Needed: the housing at a robot's elbow, 60 a year. It holds the elbow's drive and carries the forearm's roll joint.

Datum: the elbow axis (y) at the arm's middle plane.

- The drive enters along y from a link face at y = -85. Its 114 mm flange seats at y = -47.5 and is held by eight M5 screws on a circle of 104, driven from the far side. A 4 mm pin on the same circle, at x = 36.8 and z = -36.8, stands 4 mm out of the flange's seat and sets the drive's angle. Behind the flange it is 92 mm across. Its wires reach y = 73, and the last few millimetres may lie inside the lid.
- The housing turns 1 mm from that link face.
- The far end needs a removable lid on four M4 screws, on a circle of 112.
- Roll joint: axis along x at z = 110, face at x = 96; 62 mm spigot, eight M4 screws on 71.
- Three cores of up to 3.5 mm pass from drive to roll joint.
- Peak torque 225 N m; tilt at the roll face 100 N m.
- Two M6 threads for a user's hose clips.
- Splashes and dust stay out.

Two crossing axes and a cable way between them ask for one hollow casting, in A356. A barrel of 64.5 mm radius surrounds the drive with at least 5 mm of wall. From it a round neck of 52.5 mm radius rises, bends through 64 degrees and ends square to the roll axis. Its bore is the cable way.

The neck's 5 mm wall has a section modulus of π x 50² x 5 = 39,000 mm³. At 225 N m that is under 6 MPa, so the wall is chosen for casting. A 16 mm fillet blends neck and barrel, where stress would gather.

The drive seats on an inner flange 8 mm thick. Screws pass through it from the lid's side, so a straight driver reaches them all. The roll face is 9 mm thick, over two diameters of M4 thread.

The mould parts at the arm's middle plane, and the barrel narrows both ways by 1.2 degrees. Seats have 2 mm of stock and are milled in three set-ups.

The model, in CadQuery:

```python
"""Elbow."""

from math import cos, radians, sin, tan
import cadquery as cq

ELBOW_OFFSET = 110
SEAM_23 = -85
SEAM_4 = 96
SEAM_GAP = 1
WALL, DRAFT, STOCK = 5, 1.2, 2  # sand castings: wall, draft, machining stock
ELBOW_R = 64.5
ELBOW_END = 70
GOOSE_R, GOOSE_BEND, GOOSE_ANGLE = 52.5, 60, 64  # the elbow's neck: radius, bend radius, angle

CAN_FLANGE = 4
CLOCK_PIN = (4, 16, 4)
PIN_PLAY = 0.2

# Medium joint, in the barrel. Depths run from the driven link's face into the housing.
SENSOR_T = 12
ROLLER_W = 18.5
FLANGE_D = 114
WEB = 5
CAN_D = 92
LEDGE_T = 8  # the casting's inner flange
MOUNT = (104, 5, 8)  # bolt circle: diameter, thread, count
MOUNT_TURN = 22.5
PIN_TURN = MOUNT_TURN + 180 / MOUNT[2]  # the clocking pin stands between two mount screws
CUP_AT = SENSOR_T - 1 + ROLLER_W
LEDGE_AT = CUP_AT - 1 + WEB + CAN_FLANGE
LEDGE_END = LEDGE_AT + LEDGE_T

# Small joint, at the neck's end
PILOT_D = 62  # the sensor's spigot in the driven link
LINK = (71, 4, 8)  # bolt circle: diameter, thread, count

CAP_SCREWS = (56, 4)  # radius, thread
METRIC = {4: (0.7, 4.5), 5: (0.8, 5.5)}  # pitch, clearance hole


def lathe(plane, *points):
    """Revolves an outline of (radius, height) about the plane's y axis."""
    return cq.Workplane(plane).polyline(points).close().revolve(360, (0, 0), (0, 1))


def taper(length):
    return abs(length) * tan(radians(DRAFT))


PRINT = 30  # how far a core runs out of its casting
AXIS_23 = cq.Plane((0, SEAM_23, 0), (1, 0, 0), (0, 0, 1))


def housing_core(front, end):
    """The room of one joint, with stock on its seats, and a print at each end."""
    mouth, neck, room = FLANGE_D / 2 - STOCK, CAN_D / 2 + 0.5 - STOCK, FLANGE_D / 2 + 1
    return lathe(
        AXIS_23,
        (0, front - PRINT),
        (mouth, front - PRINT),
        (mouth, LEDGE_AT - STOCK),
        (neck, LEDGE_AT - STOCK),
        (neck, LEDGE_END + STOCK),
        (room, LEDGE_END + STOCK),
        (room, end + PRINT),
        (0, end + PRINT),
    )


def cap_lugs():
    """The lugs for the cap's screws."""
    radius, thread = CAP_SCREWS
    return (
        cq.Workplane("XZ", origin=(0, ELBOW_END + STOCK, 0))
        .polarArray(radius + 4, 45, 360, 4)
        .slot2D(8 + 2 * thread + 4, 2 * thread + 4)
        .extrude(4 * thread + 4)
    )


def housing_seat(front):
    """The seat of one joint: the pilot bore, both faces of the inner flange, and its holes."""
    r, neck = FLANGE_D / 2, CAN_D / 2 + 0.5
    bore = lathe(
        AXIS_23,
        (0, front),
        (r + 0.5, front),
        (r, front + 0.5),
        (r, LEDGE_AT),
        (neck + 0.5, LEDGE_AT),
        (neck, LEDGE_AT + 0.5),
        (neck, LEDGE_END),
        (r + 0.9, LEDGE_END),
        (r + 0.9, LEDGE_END + 4),
        (0, LEDGE_END + 4),
    )
    ledge = cq.Workplane("XZ", origin=(0, SEAM_23 + LEDGE_AT, 0))
    diameter, thread, count = MOUNT
    mount_holes = (
        ledge.polarArray(diameter / 2, MOUNT_TURN, 360, count)
        .circle(METRIC[thread][1] / 2)
        .extrude(-LEDGE_T, combine=False)
    )
    return bore.union(mount_holes).union(clocking_hole())


def clocking_hole():
    """For the gear housing's pin, which clocks motor and casting; it is drilled from the gear's side."""
    radius, turn = MOUNT[0] / 2, radians(-PIN_TURN)
    return (
        cq.Workplane("XZ", origin=(0, SEAM_23 + LEDGE_AT, 0))
        .center(radius * cos(turn), radius * sin(turn))
        .circle((CLOCK_PIN[0] + PIN_PLAY) / 2)
        .extrude(-LEDGE_T)
    )


def cap_hole():
    """A blind thread for one of the cap's screws, on the x axis."""
    radius, thread = CAP_SCREWS
    pitch = METRIC[thread][0]
    depth = 2.5 * thread + 1
    r, end = (thread - pitch) / 2, depth + 3 * pitch
    return lathe(
        cq.Plane((radius, ELBOW_END, 0), (1, 0, 0), (0, 0, 1)),
        (0, 0),
        (thread / 2, 0),
        (thread / 2, -depth),
        (r, -depth),
        (r, -end),
        (0, -end - 0.6 * r),
    )


ELBOW_FACE, ELBOW_FLOOR = (SEAM_4, 0, ELBOW_OFFSET), 9


def link_pilot():
    """The pilot for a torque sensor."""
    r = PILOT_D / 2
    return lathe(
        cq.Plane(ELBOW_FACE, (0, 1, 0), (0, 0, -1)),
        (0, 0),
        (r + 0.5, 0),
        (r, -0.5),
        (r, -ELBOW_FLOOR - 1),
        (0, -ELBOW_FLOOR - 1),
    )


def link_holes():
    diameter, thread, count = LINK
    return (
        cq.Workplane("YZ", origin=ELBOW_FACE)
        .polarArray(diameter / 2, 0, 360, count)
        .circle(thread / 2)
        .extrude(-ELBOW_FLOOR)
    )


def link_print():
    return (
        cq.Workplane("YZ", origin=ELBOW_FACE)
        .workplane(offset=PRINT)
        .circle(PILOT_D / 2 - STOCK)
        .extrude(-(PRINT + ELBOW_FLOOR + 2))
    )


def barrel(radius, start, end):
    """A barrel that is drawn from a mould parted at 0."""
    crown = 100
    h = crown * sin(radians(DRAFT))
    top = radius - crown * (1 / cos(radians(DRAFT)) - 1)
    return (
        cq.Workplane(cq.Plane((0, 0, 0), (0, 0, -1), (1, 0, 0)))
        .moveTo(0, start)
        .lineTo(radius - taper(start), start)
        .lineTo(radius - taper(h), -h)
        .threePointArc((top, 0), (radius - taper(h), h))
        .lineTo(radius - taper(end), end)
        .lineTo(0, end)
        .close()
        .revolve(360, (0, 0), (0, 1))
    )


def goose_neck(radius, end):
    """The elbow's neck: straight from the elbow axis, then bent round onto the roll axis."""
    a = radians(GOOSE_ANGLE)
    run = ELBOW_OFFSET / sin(a) - GOOSE_BEND * tan(a / 2)
    turn_x = ELBOW_OFFSET / tan(a) + GOOSE_BEND * tan(a / 2)
    start = cq.Plane((0, 0, 0), (0, 1, 0), (cos(a), 0, sin(a)))
    bend = (
        cq.Workplane(start)
        .workplane(offset=run)
        .circle(radius)
        .revolve(GOOSE_ANGLE, (0, -GOOSE_BEND), (1, -GOOSE_BEND))
    )
    neck = cq.Workplane(start).circle(radius).extrude(run).union(bend)
    if end > turn_x:
        neck = neck.union(cq.Workplane("YZ", origin=(turn_x, 0, ELBOW_OFFSET)).circle(radius).extrude(end - turn_x))
    return neck


def elbow_skin():
    # the curved edges in which the two bodies run into each other are filleted
    return (
        barrel(ELBOW_R, SEAM_23 + SEAM_GAP, ELBOW_END)
        .union(goose_neck(GOOSE_R, SEAM_4))
        .edges()
        .filter(lambda e: e.geomType() not in ("LINE", "CIRCLE"))
        .fillet(16)
    )


def elbow_core():
    floor = (
        cq.Workplane("YZ", origin=(SEAM_4 - ELBOW_FLOOR, 0, ELBOW_OFFSET))
        .rect(2 * GOOSE_R, 2 * GOOSE_R)
        .extrude(ELBOW_FLOOR)
    )
    seat = cq.Workplane("XZ", origin=(0, SEAM_23, 0)).circle(ELBOW_R).extrude(-(LEDGE_END + 7))
    return (
        goose_neck(GOOSE_R - WALL, 0)
        .cut(floor)
        .cut(seat)
        .union(link_print())
        .union(housing_core(SEAM_GAP, ELBOW_END - SEAM_23))
        .cut(cap_lugs())
    )


def dress_holes():
    """Two threads in the neck's side, for a customer's hose clips; set screws shut them."""
    return [
        cq.Workplane(cq.Plane(origin=(x, y, z), normal=way)).workplane(offset=2).circle(6 / 2).extrude(-12)
        for x, y, z, way in (
            (81, 0.3 - GOOSE_R, 115, (-0.02, -1, 0.12)),
            (17, 2.5 - GOOSE_R, 73, (-0.33, -0.93, 0.16)),
        )
    ]


elbow = (
    elbow_skin()
    .cut(elbow_core())
    .cut(housing_seat(SEAM_GAP))
    .cut(link_pilot())
    .cut(link_holes())
)
for angle in (45, 135, 225, 315):
    elbow = elbow.cut(cap_hole().rotate((0, 0, 0), (0, 1, 0), angle))
for hole in dress_holes():
    elbow = elbow.cut(hole)

result = elbow
```
